Barrel, guide housing and mount of a small guided air cylinder; 3,000 a year. Sizes in mm; x runs back from the front face, y and z from the bore axis.

- Piston 11.9, seal 12.5 free, between covers with inner faces at x 10 and 73.
- Covers 12.5, O-rings 12.95 over, flanges 12.9, 13 mm circlips outside. The rear flange has keys 2.9 wide, 17.5 across.
- Guide rods 7.94, at y ±20.5, reaching x 75; bushes 10 outside, within x 0.5 to 24.5.
- M4 screws from above or M5 from below: x 5 and 45, y ±11.5. Dowels 3: x 25, y ±11.5.
- Rear: M4 on 50 x 18, dowels at y ±11.5.
- Underneath: slots for M4 heads, y ±18.5.
- Reed switches above and below, groove mouth 5.5.
- M5 air fittings above and on one side, for both ends.

Proof 15 bar, unoiled air. Room 90 x 66 x 30.

Six lengthwise undercut grooves are too much milling at 3,000 a year, so the section is extruded in 6063-T6, then sawn and faced to 79 mm. It is 58 x 26 mm, with cores for the bore and both guides. The switch grooves are 5.6 mm deep above and below, which leaves about 1.5 mm of wall over the 12 mm bore. The bore is honed and hard anodised as the running surface.

Each end steps from 13 mm to a 12.6 seat and then to 12, by 30° cones, so the O-ring clears the circlip groove and the piston seal clears the air drilling. The rear keyways point sideways, away from the thin walls.

The top ports sit above a guide bore. A 1.5 mm drilling at 35° passes over it with 2.7 mm of metal between. The rear side port is at x 63, because the rear M4 holes run in to x 67.7. A lengthwise drilling joins it to its top port.

The part in FreeCAD (millimetres):

```python
"""Body. Here z = 0 is the underside, and the bore axis lies at z = AXIS_Z."""

import FreeCAD as App
import Part
from FreeCAD import Vector
from math import cos, radians, sin, sqrt, tan

BORE = 12
M4 = (4, 0.7)
M5 = (5, 0.8)
THREAD_MOUTH = 0.5  # a tapped hole's countersink is this much wider than the thread
EDGE = 0.2
LEAD_IN = 0.3
LEAD_ANGLE = 30  # of the cones that a seal passes
BODY_L, BODY_W, BODY_H = 79, 58, 26
AXIS_Z = BODY_H / 2
CORNER_R, DIE_R, LIP_R = 0.6, 0.4, 0.2
END_EDGE = 0.4  # chamfer across the top and the underside at both ends
CHANNEL_Y, CHANNEL_TOP, CHANNEL_FLOOR, CHANNEL_DEPTH = 20.3, 7, 2.4, 3.7
FLUTE_Y, FLUTE_TOP, FLUTE_FLOOR, FLUTE_DEPTH = -24, 2.4, 1, 1
SWITCH_SPAN, SWITCH_MOUTH, SWITCH_DEPTH = 14.3, 13.2, 5.6
SWITCH_SINK, SWITCH_SINK_W = 0.5, 16.8  # lips and rib lie below the mounting face
SWITCH_LIP, SWITCH_THROAT = 1.2, 2  # depths at which the lip ends and the wall begins
RIB_TOP, RIB_WEB = 2.2, 1.3
T_PITCH, T_NECK, T_WIDTH, T_LIP, T_HEIGHT, T_RELIEF = 37, 4.4, 7.4, 2, 3.7, 0.5  # T-slots for ISO 4017 M4 heads
T_MOUTH = 0.6
CORE_D = 11  # the cylinder bore as extruded
GUIDE_PITCH = 41
GUIDE_WAY_D = 9  # clears the guide rod behind its bushes
RING_BORE, RING_LAND, RING_GROOVE_D, RING_GROOVE_W = 13, 1, 13.6, 1.1  # groove to DIN 472
RING_SINK = RING_LAND + RING_GROOVE_W
COVER_END_PLAY = 0.1  # lets the ring into its groove behind the longest cover
COVER_SINK = RING_SINK + COVER_END_PLAY
FLANGE_T = 1.2  # of collar and head cover, in the ring's bore
FLANGE_DEPTH = COVER_SINK + FLANGE_T
SEAT_D, SEAT_PAST = 12.6, 0.5  # of collar and head cover; how far it runs past the air passage
KEY_SPAN, KEY_W, KEY_BLEND = 17.6, 3, 1.1  # two keyways hold the head cover against the lock nut's torque
BUSH_SEAT_DEPTH = 24.5
VENT_R, VENT_DEPTH = 2.5, 0.5  # let the guide bores breathe when the rear face is bolted down
MOUNT_X, MOUNT_PITCH_X, MOUNT_PITCH_Y = 5, 40, 23
MOUNT_D, MOUNT_CBORE_D, MOUNT_CBORE_DEPTH = 4.3, 8, 4.5  # for ISO 4762 M4
MOUNT_THREAD_DEPTH = 10  # M5 from below and M4 from the rear
REAR_PITCH_Y, REAR_PITCH_Z, REAR_DRILL_DEPTH = 50, 18, 11.3
DOWEL_D, DOWEL_PITCH = 3, 23  # H7, for ISO 2338 pins
DOWEL_DEPTH = 6  # in the underside and the rear
DOWEL_PILOT_D, DOWEL_PILOT_PAST = 2.8, 0.7
FRONT_PORT_X, REAR_PORT_X, REAR_SIDE_PORT_X = 11, 72, 63  # ports M5 x 0.8, for fittings with a 4 long stud and a 7.8 gasket
TOP_PORT_Y, SIDE_PORT_Z = -18, 21
PORT_FULL_THREAD, PORT_TAP_LEAD, PORT_TAP_CLEAR = 4.5, 1.5 * M5[1], 1.5 * M5[1]  # cut by a bottoming tap of form E
PORT_THREAD_DEPTH = PORT_FULL_THREAD + PORT_TAP_LEAD
PORT_DRILL_DEPTH = PORT_THREAD_DEPTH + PORT_TAP_CLEAR
PASSAGE_D, PASSAGE_ANGLE = 1.5, 35  # slanted drillings, square to the flute's flank, through each top port into the seat
PASSAGE_UP, PASSAGE_DOWN = 4, 20.6  # the slanted drilling's ends, from its ball
LINK_D, LINK_PAST = 2, 0.5  # drilling from each side port; how far it and the gallery between the rear ports cross
BALL_D, BALL_Y, BALL_Z = 1.8, -22.4, 24.6  # the balls shut the drillings' mouths, and grip no nearer a port than the rim of its gasket
BALL_SEAT_D, BALL_SINK = 1.75, 1.5  # reamed seat; depth of the gallery's ball
BALL_SEAT_PAST = sqrt(BALL_D**2 - PASSAGE_D**2) / 2  # from a ball's centre to the shoulder that it is pressed against
BUSH_D = 10
FRONT_SEAT_DEPTH = FRONT_PORT_X + PASSAGE_D / 2 + SEAT_PAST
REAR_SEAT_DEPTH = BODY_L - REAR_PORT_X + PASSAGE_D / 2 + SEAT_PAST
GUIDE_YS = (-GUIDE_PITCH / 2, GUIDE_PITCH / 2)
DOWEL_YS = (-DOWEL_PITCH / 2, DOWEL_PITCH / 2)
DOWEL_X = MOUNT_X + MOUNT_PITCH_X / 2
MOUNT_HOLES = [(MOUNT_X + i * MOUNT_PITCH_X, j * MOUNT_PITCH_Y / 2) for i, j in ((0, -1), (0, 1), (1, 1), (1, -1))]
CORNERS = ((-1, -1), (-1, 1), (1, 1), (1, -1))
REAR_HOLES = [(i * REAR_PITCH_Y / 2, AXIS_Z + j * REAR_PITCH_Z / 2) for i, j in CORNERS]
TOP_PORT_XS = (FRONT_PORT_X, REAR_PORT_X)
SIDE_PORT_XS = (FRONT_PORT_X, REAR_SIDE_PORT_X)
LINK_DEPTH = BODY_W / 2 + TOP_PORT_Y + LINK_PAST
GALLERY_DEPTH = BODY_L - REAR_SIDE_PORT_X + LINK_D / 2 + LINK_PAST
PASSAGE_OUT = Vector(0, -cos(radians(PASSAGE_ANGLE)), sin(radians(PASSAGE_ANGLE)))
X_DIR = Vector(1, 0, 0)


def on_passage(x, up=0):
    """A point on the slanted drilling at x, so far outward from its ball."""
    return Vector(x, BALL_Y, BALL_Z) + PASSAGE_OUT * up


def lead(depth):
    """The length of a lead-in cone of that radial depth."""
    return depth / tan(radians(LEAD_ANGLE))


def hole(place, d, depth):
    """A drilling; its place is the centre of its mouth and the direction into the body."""
    mouth, into = place
    return Part.makeCylinder(d / 2, depth, mouth, into)


def countersunk_hole(place, d, mouth_d, depth):
    """A drilling with a 90 degree countersink."""
    mouth, into = place
    return [hole(place, d, depth), Part.makeCone(mouth_d / 2, 0, mouth_d / 2, mouth, into)]


def tapped_hole(place, thread, depth, drilled):
    d, pitch = thread
    return countersunk_hole(place, d, d + THREAD_MOUTH, depth) + [hole(place, d - pitch, drilled)]


def dowel_hole(place, depth):
    return [hole(place, DOWEL_D, depth), hole(place, DOWEL_PILOT_D, depth + DOWEL_PILOT_PAST)]


def mirrored(half):
    """A groove's corners (across, depth, radius), from one flank to the other."""
    return half + [(-across, depth, r) for across, depth, r in reversed(half)]


def body_outline():
    """The corners (y, z, radius) of the extruded section."""
    switch = mirrored([
        (SWITCH_SINK_W / 2, 0, DIE_R), (SWITCH_SINK_W / 2 - SWITCH_SINK, SWITCH_SINK, DIE_R),
        (SWITCH_MOUTH / 2, SWITCH_SINK, LIP_R), (SWITCH_MOUTH / 2, SWITCH_LIP, DIE_R),
        (SWITCH_SPAN / 2, SWITCH_THROAT, CORNER_R), (SWITCH_SPAN / 2, SWITCH_DEPTH, CORNER_R),
        (RIB_WEB / 2, SWITCH_DEPTH, CORNER_R), (RIB_WEB / 2, SWITCH_THROAT, CORNER_R),
        (RIB_TOP / 2, SWITCH_LIP, DIE_R), (RIB_TOP / 2, SWITCH_SINK, LIP_R)])
    channel = mirrored([(CHANNEL_TOP / 2, 0, CORNER_R), (CHANNEL_FLOOR / 2, CHANNEL_DEPTH, CORNER_R)])
    flute = mirrored([(FLUTE_TOP / 2, 0, DIE_R), (FLUTE_FLOOR / 2, FLUTE_DEPTH, DIE_R)])
    roof = T_LIP + T_HEIGHT
    t_slot = mirrored([
        (T_NECK / 2 + T_MOUTH, 0, DIE_R), (T_NECK / 2, T_MOUTH, DIE_R), (T_NECK / 2, T_LIP, DIE_R),
        (T_WIDTH / 2, T_LIP, DIE_R), (T_WIDTH / 2, roof, DIE_R),
        (T_NECK / 2 + T_RELIEF, roof, DIE_R), (T_NECK / 2, roof + T_RELIEF, DIE_R)])
    top = [(y + across, BODY_H - depth, r) for y, groove in ((CHANNEL_Y, channel), (0, switch), (FLUTE_Y, flute)) for across, depth, r in groove]
    bottom = [(y - across, depth, r) for y, groove in ((-T_PITCH / 2, t_slot), (0, switch), (T_PITCH / 2, t_slot)) for across, depth, r in groove]
    side = BODY_W / 2
    return [(side, BODY_H, CORNER_R), *top, (-side, BODY_H, CORNER_R), (-side, 0, CORNER_R), *bottom, (side, 0, CORNER_R)]


def rounded_wire(corners):
    """The closed wire at x = 0 through the corners (y, z, radius), each of them rounded."""
    points = [Vector(0, y, z) for y, z, _ in corners]
    arcs = []
    for i, (_, _, r) in enumerate(corners):
        corner = points[i]
        back = (points[i - 1] - corner).normalize()
        ahead = (points[(i + 1) % len(points)] - corner).normalize()
        half_angle = back.getAngle(ahead) / 2
        inward = (back + ahead).normalize()
        reach = r / tan(half_angle)
        arcs.append((corner + back * reach, corner + inward * (r / sin(half_angle) - r), corner + ahead * reach))
    edges = []
    for arc, following in zip(arcs, arcs[1:] + arcs[:1]):
        edges.append(Part.Arc(*arc).toShape())
        edges.append(Part.LineSegment(arc[2], following[0]).toShape())
    return Part.Wire(edges)


def body_section():
    """The section as it leaves the die, with its three holes."""
    holes = [(0, CORE_D)] + [(y, GUIDE_WAY_D) for y in GUIDE_YS]
    discs = [Part.Face(Part.Wire(Part.Circle(Vector(0, y, AXIS_Z), X_DIR, d / 2).toShape())) for y, d in holes]
    return Part.Face(rounded_wire(body_outline())).cut(discs).Faces[0]


def cover_seat(depth):
    """The wall of one end as (depth, radius): ring groove, cone into the seat, seat, and cone into the cylinder bore."""
    mouth, groove, seat, bore = RING_BORE / 2, RING_GROOVE_D / 2, SEAT_D / 2, BORE / 2
    return [(0, mouth), (RING_LAND, mouth), (RING_LAND, groove), (RING_SINK, groove), (RING_SINK, mouth), (FLANGE_DEPTH, mouth),
            (FLANGE_DEPTH + lead(mouth - seat), seat), (depth, seat), (depth + lead(seat - bore), bore)]


def keyed_outline(play=0):
    """The ring's bore with its two keyways; less the play, the head cover's flange."""
    r, key_end, key_side = (RING_BORE - play) / 2, (KEY_SPAN - play) / 2, (KEY_W - play) / 2
    blend = KEY_BLEND + play / 2

    def at(y, z):
        return Vector(BODY_L, y, AXIS_Z + z)

    # Centre of a blend, and the points where it meets the bore and the keyway's side
    blend_z = key_side + blend
    blend_y = sqrt((r + blend)**2 - blend_z**2)
    ring_y, ring_z = blend_y * r / (r + blend), blend_z * r / (r + blend)
    to_middle = (Vector(0, -blend_y, -blend_z).normalize() + Vector(0, 0, -1)).normalize() * blend
    middle_y, middle_z = blend_y + to_middle.y, blend_z + to_middle.z
    cap_y = key_end - key_side

    half = [
        Part.Arc(at(-ring_y, ring_z), at(0, r), at(ring_y, ring_z)).toShape(),
        Part.Arc(at(ring_y, ring_z), at(middle_y, middle_z), at(blend_y, key_side)).toShape(),
        Part.LineSegment(at(blend_y, key_side), at(cap_y, key_side)).toShape(),
        Part.Arc(at(cap_y, key_side), at(key_end, 0), at(cap_y, -key_side)).toShape(),
        Part.LineSegment(at(cap_y, -key_side), at(blend_y, -key_side)).toShape(),
        Part.Arc(at(blend_y, -key_side), at(middle_y, -middle_z), at(ring_y, -ring_z)).toShape()]
    other_half = [edge.rotated(at(0, 0), X_DIR, 180) for edge in half]
    return Part.Face(Part.Wire(half + other_half))


def front(y, z): return Vector(0, y, z), Vector(1, 0, 0)
def rear(y, z): return Vector(BODY_L, y, z), Vector(-1, 0, 0)
def under(x, y): return Vector(x, y, 0), Vector(0, 0, 1)
def above(x, y): return Vector(x, y, BODY_H), Vector(0, 0, -1)
def beside(x, z): return Vector(x, -BODY_W / 2, z), Vector(0, 1, 0)


body = body_section().extrude(Vector(BODY_L, 0, 0))

# Cylinder bore with the seats of collar and head cover, the keyways, and a lead-in at each mouth
rear_seat = [(BODY_L - depth, r) for depth, r in reversed(cover_seat(REAR_SEAT_DEPTH))]
profile = [(0, 0), *cover_seat(FRONT_SEAT_DEPTH), *rear_seat, (BODY_L, 0), (0, 0)]
bore_face = Part.Face(Part.makePolygon([Vector(x, r, AXIS_Z) for x, r in profile]))
body = body.cut(bore_face.revolve(Vector(0, 0, AXIS_Z), X_DIR, 360))
body = body.cut(keyed_outline().extrude(Vector(-FLANGE_DEPTH, 0, 0))).removeSplitter()
ends = sorted(body.Faces, key=lambda face: face.CenterOfMass.x)
mouth_edges = []
for end in (ends[0], ends[-1]):
    # The longest wire is the outline of the end, the next is the mouth of the bore
    mouth_edges += sorted(end.Wires, key=lambda wire: wire.Length)[-2].Edges
body = body.makeChamfer(LEAD_IN, mouth_edges)

# Chamfers across both ends
cutters = []
for x in (0, BODY_L):
    for z in (0, BODY_H):
        diamond = [(x + END_EDGE, z), (x, z + END_EDGE), (x - END_EDGE, z), (x, z - END_EDGE), (x + END_EDGE, z)]
        face = Part.Face(Part.makePolygon([Vector(px, -BODY_W, pz) for px, pz in diamond]))
        cutters.append(face.extrude(Vector(0, 2 * BODY_W, 0)))
body = body.cut(cutters)

# Bush seats, and the vents of the guide bores
cutters = []
for y in GUIDE_YS:
    cutters += countersunk_hole(front(y, AXIS_Z), BUSH_D, BUSH_D + 2 * LEAD_IN, BUSH_SEAT_DEPTH)
vent_l = (BODY_W - GUIDE_PITCH) / 2
for y in (-BODY_W / 2, GUIDE_PITCH / 2):
    cutters.append(Part.makeCylinder(VENT_R, vent_l, Vector(BODY_L + VENT_R - VENT_DEPTH, y, AXIS_Z), Vector(0, 1, 0)))
body = body.cut(cutters)

# Mounting from the top, the underside and the rear
cutters = []
for x, y in MOUNT_HOLES:
    cutters.append(hole(above(x, y), MOUNT_D, BODY_H))
    cutters += countersunk_hole(above(x, y), MOUNT_CBORE_D, MOUNT_CBORE_D + 2 * EDGE, MOUNT_CBORE_DEPTH)
body = body.cut(cutters)
cutters = []
for x, y in MOUNT_HOLES:
    cutters += tapped_hole(under(x, y), M5, MOUNT_THREAD_DEPTH, MOUNT_THREAD_DEPTH)
for y, z in REAR_HOLES:
    cutters += tapped_hole(rear(y, z), M4, MOUNT_THREAD_DEPTH, REAR_DRILL_DEPTH)
for y in DOWEL_YS:
    cutters += dowel_hole(under(DOWEL_X, y), DOWEL_DEPTH)
    cutters += dowel_hole(rear(y, AXIS_Z), DOWEL_DEPTH)
body = body.cut(cutters)

# Ports, and the drillings that join each pair to its end of the bore
cutters = []
for x in TOP_PORT_XS:
    cutters += tapped_hole(above(x, TOP_PORT_Y), M5, PORT_THREAD_DEPTH, PORT_DRILL_DEPTH)
for x in SIDE_PORT_XS:
    cutters += tapped_hole(beside(x, SIDE_PORT_Z), M5, PORT_THREAD_DEPTH, PORT_DRILL_DEPTH)
    cutters.append(hole(beside(x, SIDE_PORT_Z), LINK_D, LINK_DEPTH))
body = body.cut(cutters)
gallery = rear(TOP_PORT_Y, SIDE_PORT_Z)
cutters = [hole(gallery, PASSAGE_D, GALLERY_DEPTH), hole(gallery, BALL_SEAT_D, BALL_SINK + BALL_SEAT_PAST)]
for x in TOP_PORT_XS:
    passage = (on_passage(x, PASSAGE_UP), PASSAGE_OUT * -1)
    cutters.append(hole(passage, PASSAGE_D, PASSAGE_UP + PASSAGE_DOWN))
    cutters.append(hole(passage, BALL_SEAT_D, PASSAGE_UP + BALL_SEAT_PAST))
body = body.cut(cutters)

result = body.removeSplitter()
Part.show(result)
```
